Please design the handle of a sliding bevel, a joiner's tool for copying angles. Datum: the pivot axis, at mid-thickness.

- **Blade:** 25 mm wide, 1 mm thick, clamped at the pivot. Packed, its pointed end lies inside the handle, one edge reaching 91 mm behind the axis and the other 116 mm, with a 45° end between; the heel end stands out 101.5 mm past the nose.
- **Pivot plates:** steel, 1.5 mm thick, one on each face; 12.5 mm nose radius, straight edge 11.5 mm behind the axis, outer faces 11 mm apart.
- **Butt plates:** 17 × 25 × 1.5 mm, flush on both faces.
- **Screw and nut:** a 2.5 mm high head on the rear plate ends level with the back. An 8.7 mm spigot enters from the front.

The clamp pulls with 350 N, 1300 N at worst; closing the handle on the blade should take little of it. Both long edges are references. Palm grip: 130–165 mm long, 14–18 mm thick. Damp workshops; 20,000 a year.

The handle has to guide the blade, spring open and clamp it, so I make it from one rosewood bar, 148 × 25 × 16 mm, with the grain lengthwise. A 1.4 mm slit divides it into two cheeks, 7.3 mm thick at full section, that stay joined at the butt. Each bends in 0.2 mm to grip the blade, for less than 10 N.

The slit ends on a 45° slope, from 92 to 117 mm behind the axis, which clears the packed blade by 1 mm along its length.

Steps 1.6 mm deep take the plates on 0.1 mm of epoxy. Hollow ramps of 35 mm radius drop each face by 2.5 mm towards the nose, which sinks the screw head. The bore is 9 mm, clear of the spigot. A recess in each face, 62 × 16 × 1.5 mm, gives the fingers a hold.

The bar is sawn, routed on both faces and drilled. The slit comes last, because the cheeks are weak once it is cut.

CAD program (CadQuery, mm):

```python
"""Stock."""

from math import radians, sqrt, tan
import cadquery as cq

STOCK_L, STOCK_W, STOCK_T = 148, 25, 16
NOSE_R = STOCK_W / 2
BUTT_X = STOCK_L - NOSE_R
NOSE_T = 11  # over the pivot plates
RAMP_X, RAMP_R = 30.5, 35  # the hollow ramp runs out into the face at RAMP_X
RAMP_H = (STOCK_T - NOSE_T) / 2
RAMP_FOOT_X = RAMP_X - sqrt(RAMP_R**2 - (RAMP_R - RAMP_H) ** 2)
RECESS_X, RECESS_L, RECESS_W = 72.5, 62, 16  # finger recess in each face
RECESS_DEPTH, RECESS_R = 1.5, 1
EDGE_R = 0.5  # the long edges are eased in sanding
SLIT_W = 1.4  # drawn free; locked, each cheek bends in 0.2 and pinches the blade
SLIT_X = 92  # end on the near edge; from there it slopes like the blade's point
PIVOT_BORE = 9  # in wood and front plate alike, so that the jig's mandrel centres the plates
PLATE_T = 1.5
GLUE = 0.1  # epoxy film under each plate
STEP_H = PLATE_T + GLUE
PIVOT_PLATE_X = 11.5  # from the pivot to the straight edge
BUTT_PLATE_L = 17
BUTT_STEP_X = BUTT_X - BUTT_PLATE_L
BLADE_W = 25
POINT_ANGLE = 45
SLANT = BLADE_W / tan(radians(POINT_ANGLE))

face, nose = STOCK_T / 2, NOSE_T / 2

# front half: step for the pivot plate, ramp, face, step for the butt plate
stock = (
    cq.Workplane("XZ")
    .polyline([
        (RAMP_FOOT_X, nose), (PIVOT_PLATE_X, nose), (PIVOT_PLATE_X, nose - STEP_H),
        (0, nose - STEP_H), (0, 0), (BUTT_X, 0), (BUTT_X, face - STEP_H),
        (BUTT_STEP_X, face - STEP_H), (BUTT_STEP_X, face), (RAMP_X, face),
    ])
    .radiusArc((RAMP_FOOT_X, nose), RAMP_R)
    .close()
    .extrude(STOCK_W / 2, both=True)
)

# eased edges, from plate to plate
between = cq.selectors.BoxSelector(
    (PIVOT_PLATE_X, -STOCK_W, nose - EDGE_R), (BUTT_STEP_X, STOCK_W, STOCK_T)
)
stock = stock.edges("(not |Y) and (not |Z)").edges(between).fillet(EDGE_R)

# round nose
round_nose = (
    cq.Workplane("XY")
    .moveTo(0, -NOSE_R)
    .threePointArc((-NOSE_R, 0), (0, NOSE_R))
    .close()
    .extrude(nose - STEP_H)
)
stock = stock.union(round_nose)

# finger recess
recess = (
    cq.Workplane("XY", origin=(RECESS_X, 0, face))
    .slot2D(RECESS_L, RECESS_W)
    .extrude(-RECESS_DEPTH)
    .edges("<Z")
    .fillet(RECESS_R)
)
stock = stock.cut(recess)

# rear half, pivot hole and slit
pivot_hole = cq.Workplane("XY").circle(PIVOT_BORE / 2).extrude(STOCK_T, both=True)
slit = (
    cq.Workplane("XY")
    .polyline([
        (-STOCK_W, -NOSE_R), (SLIT_X, -NOSE_R), (SLIT_X + SLANT, NOSE_R), (-STOCK_W, NOSE_R),
    ])
    .close()
    .extrude(SLIT_W / 2, both=True)
)
result = stock.mirror("XY", union=True).cut(pivot_hole).cut(slit)
```
